On top of a robot's gripper, the valve terminal and the end of the supply conduit need a common mount.

- Two parallel aluminium beams, 40 mm wide and 250 mm apart between centres, have slots on top with sliding M8 nuts.
- Between the robot's adapter plate and the gripper's end plate, 205 mm of the beams' length is free.
- Valve terminal: 1.1 kg, four M5 screws at 128 × 44 mm. Fittings stick out 14 mm below it, within 90 × 46 mm, and tubes leave them downward.
- Conduit socket: Ø29.6 spigot downward, two M5 screws 44 mm apart. The lines pass on to the terminal from below.
- The conduit pulls with up to 50 N.
- The gripper turns at up to 400°/s and its weight comes off the payload.
- 300 a year.

Tubes have to reach the terminal from underneath, so the mount is a flat plate bridging the beams, with openings for whatever hangs through. It is laser-cut from 6061-T6, 195 × 290 mm, which leaves 5 mm at each end of the free length and covers both beams.

The thickness is 6 mm, for the M5 threads: 1.2 diameters, so nobody has to hold nuts between the beams. Strength is no issue. Some 60 N in the middle of a 250 mm span bends the plate with less than 4 N m, about 6 MPa beside the larger opening.

That opening is 96 × 56 mm and clears the fittings all round. The conduit's Ø30 hole sits in the opposite half, toward one end, so the lines have room to turn before they reach the terminal. Four 9 mm holes, 140 × 250 mm apart, meet the slot nuts.

The part in build123d (millimetres):

```python
"""Valve plate."""

from collections import namedtuple
from types import SimpleNamespace as Sizes
from build123d import *

def grid(xs, ys):
    return [(x, y) for x in xs for y in ys]


LEAD = 0.8  # lead-in of bored seats
PITCH = {3: 0.5, 4: 0.7, 5: 0.8, 6: 1, 8: 1.25, 10: 1.5, 12: 1.75, 16: 2, 20: 2.5}
CLEAR = {3: 3.4, 4: 4.5, 5: 5.5, 6: 6.6, 8: 9, 10: 11, 12: 13.5, 16: 17.5, 20: 22}
CONDUIT_HOLES = [(-22, 0), (22, 0)]
VALVE_PLATE = Sizes(x=-228, long=195, wide=290, thick=6, holes=grid((-70, 70), (-125, 125)), valves=(18, -50), conduit=(-68, 50))
VALVE_HOLES = grid((-64, 64), (-22, 22))
Cut = namedtuple("Cut", "kind at way d depth through pitch")


def holes(kind, face, points, d, depth, through=False, pitch=None):
    """Holes into a face. kind: drill, tap, ream, sink (flat counterbore) or seat (bored, with a lead-in)."""
    return [Cut(kind, face.from_local_coords((x, y, 0)), -face.z_dir, d, depth, through, pitch or PITCH.get(d)) for x, y in points]


def machine(cuts):
    """Takes a list of holes out of the part that is being built."""
    for kinds in (("seat",), ("sink",), ("drill", "tap", "ream")):
        tools = []
        for cut in (c for c in cuts if c.kind in kinds):
            r = cut.d / 2
            side = [(r + LEAD, 0), (r, LEAD)] if cut.kind == "seat" else [(r, 0)]
            side.append((r, cut.depth))
            if cut.kind == "tap" and not cut.through:
                side += [(r - cut.pitch / 2, cut.depth), (r - cut.pitch / 2, cut.depth + 3 * cut.pitch)]
            section = Face(Wire.make_polygon([(x, 0, z) for x, z in [(0, 0), *side, (0, side[-1][1])]]))
            tools.append(Plane(cut.at, z_dir=cut.way) * Solid.revolve(section, 360, Axis.Z))
        if tools:
            add(tools, mode=Mode.SUBTRACT)


def above(z, x=0, y=0):
    return Plane((x, y, z), (1, 0, 0), (0, 0, 1))


def shifted(points, *places):
    return [(x + u, y + v) for u, v in places for x, y in points]


VALVE_CUTS = holes("tap", above(VALVE_PLATE.thick), shifted(VALVE_HOLES, VALVE_PLATE.valves) + shifted(CONDUIT_HOLES, VALVE_PLATE.conduit), 5, VALVE_PLATE.thick, True)


def valve_plate_outline():
    with BuildSketch() as sketch:
        RectangleRounded(VALVE_PLATE.long, VALVE_PLATE.wide, 8)
        with Locations(VALVE_PLATE.holes):
            Circle(CLEAR[8] / 2, mode=Mode.SUBTRACT)
        with Locations(VALVE_PLATE.conduit):
            Circle(15, mode=Mode.SUBTRACT)
        with Locations(VALVE_PLATE.valves):
            RectangleRounded(96, 56, 8, mode=Mode.SUBTRACT)
    return sketch.face()


outline = valve_plate_outline()
thick = VALVE_PLATE.thick
cuts = VALVE_CUTS

with BuildPart() as part:
    extrude(outline, thick, dir=(0, 0, 1))
    machine(cuts)

result = part.part
```
